Two shafts in the tuning drive of a capacitor, end to end, have to turn as one and come apart again when a motor replaces the hand dial. From the lead screw's collar face upward, the lower shaft is 6.32 mm across and 9 mm long, with a flat 2.7 mm from the axis between 1 and 9 mm; the upper shaft, of the same diameter, starts at 9.5 mm and has a flat at the same distance up to 17.5 mm; the front panel's rear face is at 20.7 mm, and the housing's top lies 2.5 mm below the collar face. The joint must pass 0.3 N·m both ways without slip and keep the dial in electrical contact with the earthed drive; it works indoors in air, at 3,000 a year.

Here a rigid metal sleeve is enough: it lines the shafts up, joins them electrically and undoes with a key. It is turned from 6061-T6 aluminium, which is light and takes a sound thread.

One 6.35 mm bore runs right through, so both shafts share an axis with 0.03 mm of play. The sleeve is 19 mm long. It stands on the collar face, covers about 9 mm of each shaft and stops 1.7 mm short of the panel.

Each shaft has its own M5 set screw, at 4.75 and 14.25 mm, which puts both points well inside the flats. Both holes are on one side, so the flats face the same way. A screw on a flat can't slip round as it could on a round shaft. The flat is 3.3 mm wide, so 300 N·mm loads its edge with about 300 / 1.64 = 183 N.

The outside is 12 mm. That leaves a wall of 2.8 mm, or three and a half threads of 0.8 mm pitch, which hold that force easily.

CAD program (build123d, mm):

```python
"""Coupler."""

from build123d import *

SHAFT_D = 6.35
COUPLER_D = 12
COUPLER_L = 19
COUPLER_PITCH = 9.5
COUPLER_SCREW_D = 5
EDGE = 0.3  # broken edges
COUPLER_SCREWS = [(COUPLER_L + side * COUPLER_PITCH) / 2 for side in (-1, 1)]
UP = (Align.CENTER, Align.CENTER, Align.MIN)

with BuildPart() as coupler:
    Cylinder(COUPLER_D / 2, COUPLER_L, align=UP)
    chamfer(coupler.edges().filter_by(GeomType.CIRCLE), EDGE)
    Hole(SHAFT_D / 2)
    with Locations([Pos(0, 0, z) * Rot(0, 90, 0) for z in COUPLER_SCREWS]):
        Cylinder(COUPLER_SCREW_D / 2, COUPLER_D, align=UP, mode=Mode.SUBTRACT)

result = coupler.part
```
